- Upper frame plate of an outdoor inspection robot. It carries a camera pedestal, a scanner tower and an electronics tray. 150 a year.
- Datum: x right, y forward of the wheel axle, mm.
- Below: four 30 mm posts with M8 threads at (±105, 25) and (±105, -330).
- Pedestal at (0, -38): tube 120 outside, bore 70. On a 95 circle it has three M8 threads at 30, 150 and 270 degrees and two 6 mm pins, a round one at 0 and a diamond one at 180, which lets the holes' distance stray a little.
- Body: four M6 standoffs on a 190 circle round the pedestal, at 45 degrees.
- Tower: M6 bolts at (±58, -357) and (±58, -421), cables through 44 at (0, -383).
- Hung below: M5 at (±113, -103) and (±68, -313), M4 at (±52, 28). Screwed on from above: side walls, M4 at (±116, 0).
- Load: 19 kg on the pedestal, with 30 Nm fore and aft.
- The plastic body lies on the top face round the tower. Room: x ±145, y 60 to -460, but only x ±132 round y -364, where the washers and nuts of two aerials hang under the body.

Everything meets this plate at holes, so I cut it flat from 8 mm 6061-T6 by laser and finish the holes in a jig. Eight millimetres gives an M6 thread 1.3 diameters, so the standoffs, tower and tray need no nuts.

The outline is 250 × 490, which leaves 11 mm of metal outside the post holes. The post screws are countersunk, because the body lies on the top face. The pin holes are 6.03, a slip fit that places the pedestal while its bolts sit in 9 mm clearance.

A 170 mm square opening between pedestal and tower saves 0.6 kg. It leaves two strips 40 wide, the weakest section. With 30 Nm and 19 kg on the pedestal, the rear posts react with about 118 N. Near the opening's front end that bends the strips with 118 × 180 = 21 Nm. Over 80 × 8²/6 = 853 mm³ this is 25 MPa, far below the alloy's yield.

The part in CadQuery (millimetres):

```python
"""Deck."""

import math
import cadquery as cq


def grid(dx, dy, x=0, y=0):
    return [(x + i * dx / 2, y + j * dy / 2) for j in (-1, 1) for i in (-1, 1)]


def circle(d, count, start=0, x=0, y=0):
    return [(x + d / 2 * math.cos(a), y + d / 2 * math.sin(a)) for a in (math.radians(start + 360 * k / count) for k in range(count))]


def pairs(*spots):
    return [(side * x, y) for x, y in spots for side in SIDES]


SIDES = (-1, 1)  # left, right
CLEAR = {2.5: 2.9, 3: 3.4, 4: 4.5, 5: 5.5, 6: 6.6, 8: 9.0}
DECK_T = 8
POSTS = pairs((105, 25), (105, -330))
WELL_TIE = 116
DOWEL_SLIP = 0.03  # a dowel is tight in one piece; the other's hole is reamed so much larger
ISOLATORS = pairs((113, -103), (68, -313))
JUNCTION_SPOT = (0, 28)
JUNCTION_CASE = (30, 90, 20)
PAN_Y = -38
SHELL_SCREWS = circle(190, 4, 45, 0, -38)
TOWER_Y = -383
TOWER_BOLTS = grid(116, 64, 0, -6)
TOWER_WAY = 44
RISER_BOLTS = circle(95, 3, 30)
RISER_DOWELS = circle(95, 2)


def oblong(w, h, r, at=(0, 0)):
    """A deck-thick plate with rounded corners."""
    return (
        cq.Workplane("XY", origin=(*at, 0))
        .box(w, h, DECK_T, centered=(True, True, False))
        .edges("|Z")
        .fillet(r)
    )


def countersink(body, spots, size):
    """For ISO 10642."""
    return body.pushPoints(spots).cskHole(CLEAR[size], 2 * 1.12 * size, 90)


def feet_across(*units):
    return [(x + s * (case[1] / 2 + 7), y) for (x, y), case in units for s in SIDES]


def junction_screws():
    return feet_across((JUNCTION_SPOT, JUNCTION_CASE))


def deck_threads():
    return {6: SHELL_SCREWS + [(x, y + TOWER_Y) for x, y in TOWER_BOLTS], 5: ISOLATORS, 4: pairs((WELL_TIE, 0)) + junction_screws()}


def round_pan(spots):
    return [(x, y + PAN_Y) for x, y in spots]


deck = (
    oblong(250, 490, 16, (0, -200))
    .cut(oblong(170, 170, 20, (0, -215)))
    .faces(">Z")
    .workplane(origin=(0, 0, DECK_T))
    .pushPoints([(0, PAN_Y)])
    .hole(66)
    .pushPoints([(0, TOWER_Y)])
    .hole(TOWER_WAY)
    .pushPoints(round_pan(RISER_BOLTS))
    .hole(CLEAR[8])
    .pushPoints(round_pan(RISER_DOWELS))
    .hole(6 + DOWEL_SLIP)
)
deck = countersink(deck, POSTS, 8)
for size, spots in deck_threads().items():
    deck = deck.pushPoints(spots).hole(size)

result = deck
```
